- A hand lever for the screw that clamps a rotary table's platter.
- It mounts square to the clamp screw. Datum: that screw's axis. A flat seat 8 mm in diameter lies 4.5 mm from the axis, sunk 1.5 mm into the round head. From the seat an M6 thread runs 10.5 mm, right through the head.
- With 100 N from the hand it must put 3.5 N m into the clamp screw. The push may land anywhere along it.
- Measured from its own centre line, the clamp block is 8 mm below and the level of the platter's face 10 mm above. Work may overhang that face.
- It swings a quarter turn. When open, it lies beside the platter, whose rim comes within 6.5 mm of its centre line.
- Hands are oily, and coolant and chips land on it.
- Make 3,000 a year.

The torque sets the length: 3.5 N m from 100 N needs a 35 mm arm. The fingers' part is 17 mm long, and its middle lies 30.5 mm from the seat, or 35 mm from the screw's axis. The whole handle stands 39 mm out from the seat.

The finger end is 11 mm thick. This clears the block by 2.5 mm and the open platter's rim by about 2 mm. From there the handle tapers to 7.5 mm, which enters the 8 mm seat and gives a firm shoulder. The M6 end is 9.5 mm long with its relief and stops inside the head, so no tip sticks out on the platter's side.

The thread relief, 4.6 mm in diameter, decides the material. A push at the very end, 41 mm from the first thread, bends it with 100 x 41 / 9.6 mm³ = 430 MPa. That is too much for plain carbon steel, so the handle is 42CrMo4, bought quenched and tempered to yield at 700 MPa or more. Soft-annealed, it would be no better.

Every surface is round, so it is turned from bar. Satin chrome resists coolant.

CAD program (CadQuery, mm):

```python
"""Clamp handle. z = 0 is its shoulder on the seat, 4.5 mm from the clamp screw's axis; the thread points to +Z, the finger end to -Z."""

import cadquery as cq

PITCH = {3: 0.5, 4: 0.7, 5: 0.8, 6: 1, 8: 1.25, 36: 1.5}  # ISO metric coarse; M36 is fine
HANDLE_THREAD = 9.5
HANDLE_L, HANDLE_ROOT_D, HANDLE_D, HANDLE_TAPER_L = 39, 7.5, 11, 22


def stud(d, length):
    """Half section of a threaded end that stands on a shoulder at z = 0: relief, thread."""
    root, relief = d / 2 - 0.7 * PITCH[d], max(2, 1.6 * PITCH[d])
    return [(root, 0), (root, relief), (d / 2, relief), (d / 2, length), (0, length)]


HANDLE = [
    (0, -HANDLE_L),
    (HANDLE_D / 2, -HANDLE_L),
    (HANDLE_D / 2, -HANDLE_TAPER_L),
    (HANDLE_ROOT_D / 2, -2),
    (HANDLE_ROOT_D / 2, 0),
    *stud(6, HANDLE_THREAD),
]

result = (
    cq.Workplane("XZ")
    .polyline(HANDLE)
    .close()
    .revolve(360, (0, 0, 0), (0, 1, 0))
    .faces("<Z")
    .edges()
    .chamfer(1)
    .faces(">Z")
    .edges()
    .chamfer(0.7 * PITCH[6])
)
```
